This line carries cold R134a vapour from the accumulator to the compressor of a benchtop refrigerated bath. Positions are in mm: x from the cabinet's middle, y forward from its rear edge, z up from the bench.

- Accumulator: a socket facing down, its mouth at (-67, 272, 115).
- Compressor: a socket facing -x, its mouth at (-64, 90, 105).
- Both sockets are copper, 10.2 mm in bore, and are entered by 6 mm.
- The compressor shakes on rubber mounts. The accumulator hangs on a stiff tube.
- Liquid can stand in the accumulator up to z = 208. At rest none may run on into the compressor.
- The pressure reaches 10.3 bar, and the vapour is well below 0 °C.
- Beside the compressor there is room from x = -73 to -112, up to z = 268. It must also hold 9 mm of lagging round the line.
- 1,500 a year.

Copper tube of 10 x 0.9 mm, CNC-bent, fits both sockets with 0.1 mm all round for brazing. At 10.3 bar its wall sees 1.03 x 8.2 / 1.8 = 4.7 MPa.

The line drops from the accumulator to z = 80, rises at x = -96 to z = 220, runs 125 mm to the rear and comes down to the compressor. In the top run the floor of the bore is at 220 - 4.1 = 216 mm, 8 mm above the highest liquid, so none runs over at rest.

The same loop takes up the shaking. Its long legs bend and twist, where a short direct tube would pass the movement to the brazed joints.

With lagging the line is 28 mm wide. At x = -96 that leaves 9 mm to the compressor and 2 mm on the outer side.

All five bends are 90° with a radius of 20 mm, two diameters, so one die makes them. The straights are at least 18 mm long for the clamp.

The part in OpenSCAD (millimetres):

```openscad
// Suction line.

$fn = 96;

LAP = 6;
COIL_X = 67;
LEG_Y = 272;
ACCUMULATOR_Z = 115;
SUCTION_STUB = [-64, 90, 105];
// the suction line's rising loop holds liquid back and takes up the compressor's shaking
TRAP_Z = 80;
LOOP_X = -96;
LOOP_Y = 215;
LOOP_Z = 220;
SUCTION = [
    [-COIL_X, LEG_Y, ACCUMULATOR_Z + LAP],
    [-COIL_X, LEG_Y, TRAP_Z],
    [LOOP_X, LOOP_Y, TRAP_Z],
    [LOOP_X, LOOP_Y, LOOP_Z],
    [LOOP_X, SUCTION_STUB[1], LOOP_Z],
    [LOOP_X, SUCTION_STUB[1], SUCTION_STUB[2]],
    [SUCTION_STUB[0] + LAP, SUCTION_STUB[1], SUCTION_STUB[2]]
];
SUCTION_D = 10;
SUCTION_THICKNESS = 0.9;
SUCTION_R = 20;
eps = 0.05;

function unit(v) = v / norm(v);

// A straight rod from a to b.
module straight(a, b, d) {
    v = b - a;
    translate(a)
        rotate([0, acos(v[2] / norm(v)), atan2(v[1], v[0])])
            cylinder(d = d, h = norm(v));
}

// A rod's bend at corner b, from direction u to direction v.
module bend(b, u, v, d, r) {
    turn = acos(u * v);
    n = unit(cross(u, v));
    w = cross(n, u);  // from the start of the bend to its centre
    c = b - u * r * tan(turn / 2) + w * r;
    multmatrix([
        [-w[0], u[0], n[0], c[0]],
        [-w[1], u[1], n[1], c[1]],
        [-w[2], u[2], n[2], c[2]],
        [0, 0, 0, 1]
    ])
        rotate_extrude(angle = turn)
            translate([r, 0])
                circle(d = d);
}

// A solid bent rod; its two ends run on by over.
module rod(points, d, r, over = 0) {
    last = len(points) - 1;
    dirs = [for (i = [0 : last - 1]) unit(points[i + 1] - points[i])];
    // how far the straights stop short of each corner
    trims = [for (i = [0 : last])
        i == 0 || i == last ? -over : r * tan(acos(dirs[i - 1] * dirs[i]) / 2) - eps];

    for (i = [0 : last - 1])
        straight(points[i] + dirs[i] * trims[i], points[i + 1] - dirs[i] * trims[i + 1], d);
    for (i = [1 : last - 1])
        bend(points[i], dirs[i - 1], dirs[i], d, r);
}

// A bent tube with its origin at its first end.
module bent(corners, d, thickness, r) {
    points = [for (p = corners) p - corners[0]];
    difference() {
        rod(points, d, r);
        rod(points, d - 2 * thickness, r, over = eps);
    }
}

bent(SUCTION, SUCTION_D, SUCTION_THICKNESS, SUCTION_R);
```
